A drawer lock's case guides the bolt and catches its springs. In mm from the lock plate's lower tip: x right, y up, depth behind the plate.
- Bolt: 3.42 thick, mid-depth 7, rises 10. Neck 9 wide on x 0; body from x -8.5 to 4.5, up to y 58 when down.
- Two spring leaves, 8 wide, on its faces. Tips at y 29.3 when down: hold the pair to 6.4 overall. At 39.3, when up, they spread to 6 either side of mid-depth and must land on a ledge.
- Key post at x 8.5, y 51; the key sweeps a 12 radius.
- Plate fixing points: (-11, 51) and (0, 74).
- Recess in the wood: floor at depth 15, which backs the case; 30 wide for y 34 to 64, 20 wide up to 92.
- Loads: 200 N rearward from the bolt near the top; 100 N down through the leaves.
- 150 a year.

One folded channel can do all of this. I laser cut it from 1.21 mm S235 sheet, make four bends of 1 mm inside radius and blacken it.

Its web lies on the recess's floor, which takes the bolt's 200 N, and carries the key post. The upper flange, at y 83.5, guides the bolt's neck in a 9.5 x 3.92 slot. The lower flange is the catch. Its upper face is at 38.5, so the leaves' tips clear it by 0.8 before they spread. Its slot is 6.4 across the leaves and widens sideways for the bolt's body. The ledge runs forward to the plate, so that the front leaf can't slip off.

The sides stay open for the key's sweep. The case is 28 wide, and 17 above y 60 to fit the narrower recess.

A tab takes the lower rivet in a round hole. The upper hole is a slot 3.7 long, which absorbs 0.8 of bending error each way.

The part in OpenSCAD (millimetres):

```openscad
// Lock case. A channel: its upper flange guides the bolt, its lower one is the leaves' catch.

$fn = 96;

SHEET = 1.21;
KEYHOLE_AT = [8.5, 51];
RIVET_HOLE = 2.1;
TAB_RIVET = [-11, 51];
BOSS_AT = [0, 74];
BOLT = 9;
BOLT_THICK = 3.42;
BOLT_Y = 7;
BODY = 13;
BOLT_PLAY = 0.5;
LEAF_PLAY = 1.5;
LOCK_CASE = 28;
LOCK_DEEP = 15;
LOCK_TOP = 83.5;
CASE_BEND = 1;
CASE_NECK = 17;
CASE_SHOULDER = 60;
RETURN_Z = 69;
TAB = 6;
TAB_RELIEF = [1.25, 0.7];
BOSS_SLOT = 3.7;  // takes up the scatter of the four bends between the case's rivets
CATCH_Z = 38.5;
CATCH = 6.4;
LEAF = 8;
BODY_X = (BOLT - BODY) / 2;
GUIDE_SLOT = [BOLT + BOLT_PLAY, BOLT_THICK + BOLT_PLAY];
BODY_SLOT = [BODY + BOLT_PLAY, BOLT_THICK + BOLT_PLAY];
LEAF_SLOT = [LEAF + LEAF_PLAY, CATCH];
LEDGE = LOCK_CASE - TAB - TAB_RELIEF[0];
TAB_END = TAB_RIVET[1] + TAB / 2;
eps = 0.01;

module rounded(size, r) {
    offset(r) offset(delta = -r) square(size);
}

// the bent sheet, open between the tab and the return
module sheet() {
    rotate([90, 0, 90])
        linear_extrude(LOCK_CASE, center = true)
            difference() {
                translate([CATCH_Z - SHEET, -LOCK_DEEP])
                    rounded([LOCK_TOP - CATCH_Z + SHEET, LOCK_DEEP], CASE_BEND + SHEET);
                translate([CATCH_Z, SHEET - LOCK_DEEP])
                    rounded([LOCK_TOP - SHEET - CATCH_Z, LOCK_DEEP - 2 * SHEET], CASE_BEND);
                translate([TAB_END, -SHEET - eps])
                    square([RETURN_Z - TAB_END, SHEET + 2 * eps]);
            }
}

module rivet_hole(at, depth) {
    translate([at.x, at.y, -depth - eps])
        cylinder(d = RIVET_HOLE, h = depth + 2 * eps);
}

difference() {
    union() {
        // only a tab stands up beside the bolt
        difference() {
            sheet();
            translate([TAB - LOCK_CASE / 2, 0, -SHEET - CASE_BEND - TAB_RELIEF[1]])
                cube([LOCK_CASE, CASE_SHOULDER, SHEET + CASE_BEND + TAB_RELIEF[1] + eps]);
        }

        // the catch runs on to the plate, so that the front leaf can't slip off it
        translate([LOCK_CASE / 2 - LEDGE, CATCH_Z - SHEET, -BOLT_Y])
            cube([LEDGE, SHEET, BOLT_Y]);
    }

    // narrowed above the shoulder, to fit the narrower part of the recess
    for (side = [0, 1])
        mirror([side, 0, 0])
            translate([CASE_NECK / 2, CASE_SHOULDER, -LOCK_DEEP - eps])
                cube([LOCK_CASE / 2, LOCK_TOP, LOCK_DEEP + 2 * eps]);

    for (cut = [[GUIDE_SLOT, 0, LOCK_TOP], [BODY_SLOT, BODY_X, CATCH_Z], [LEAF_SLOT, 0, CATCH_Z]]) {
        slot = cut[0];
        translate([cut[1] - slot.x / 2, 0, -BOLT_Y - slot.y / 2])
            cube([slot.x, cut[2] + eps, slot.y]);
    }

    hull()
        for (side = [-1, 1])
            rivet_hole(BOSS_AT + [0, side * (BOSS_SLOT - RIVET_HOLE) / 2], SHEET);
    rivet_hole(TAB_RIVET, BOLT_Y);
    rivet_hole(KEYHOLE_AT, LOCK_DEEP);
}
```
